Please draw the shaft for the front roller of the ball intake. It sits at the very end of a folding arm, so weight hurts here more than anywhere.

From the robot's middle, two side plates hold ball bearings with 12.7 mm hexagonal bores. The bearings' outer faces are at ±277.9 mm. The roller tube rides on two hubs with hexagonal bores, each between 244 and 270 mm from the middle. On the right, outside the bearing, sits a toothed pulley from 278.4 to 290.0 mm, also on the hexagon, with a pitch radius of 19.1 mm. The shaft must keep pulley and bearings from sliding off at both ends.

The drive gives at most 3 N·m. It runs at about 3,000 rpm indoors. If the robot hits a wall, this roller strikes first; that will be tested. One a year.

All the neighbours have hexagonal bores, so the shaft is a plain length of 12.7 mm hexagon bar. It needs no keyway, and it is sawn, faced and tapped.

It reaches from the left bearing's face to the pulley's outer face: 277.9 + 290.0 = 567.9 mm. An M5 thread 16 mm deep in each end takes a screw and washer that hold everything on.

The tube brings its load in through hubs right beside the bearings, so the long middle hardly bends. The belt pulls 3 / 0.0191 = 157 N about 10 mm outside a bearing, and that bends the bar with only 1.6 N·m. Torsion from 3 N·m is about 8 MPa. For the drive aluminium is ample, and at 0.21 kg it saves some 0.4 kg against steel at the arm's end. The wall hit is left to the test.

The ends are chamfered, so that bearings and hubs start easily.

CAD program (CadQuery, mm):

```python
"""Short roller shaft, along z. z = 0 is its left end, 277.9 mm left of the robot's middle."""

import math
import cadquery as cq

PLATE = 6.35
HEX = 12.7
HEX_FLANGE_W = 1.59
PULLEY_W = 11.6
LEAD_IN = 0.4  # chamfer at both ends, measured at the flats
HEAD_IN = 270
HEAD_OUT = HEAD_IN + PLATE


def hex_shaft(length, thread=5, depth=16):
    """A length of bar along z, chamfered and tapped at both ends."""
    corners = 2 * HEX / math.sqrt(3)
    end, over = HEX / 2 - LEAD_IN, (corners - HEX) / 2 + 2 * LEAD_IN
    turned = (
        cq.Workplane("XZ")
        .polyline([(0, 0), (end, 0), (end + over, over), (end + over, length - over), (end, length), (0, length)])
        .close()
        .revolve(360, (0, 0), (0, 1))
    )
    return (
        cq.Workplane("XY")
        .polygon(6, corners)
        .extrude(length)
        .intersect(turned)
        .faces("<Z").workplane().hole(thread, depth)
        .faces(">Z").workplane().hole(thread, depth)
    )


INTAKE_BELT_IN = HEAD_OUT + HEX_FLANGE_W + 0.43  # the pulley's inner face, from the robot's middle; 0.43 clear of the bearing

result = hex_shaft(INTAKE_BELT_IN + PULLEY_W + HEAD_OUT + HEX_FLANGE_W)
```
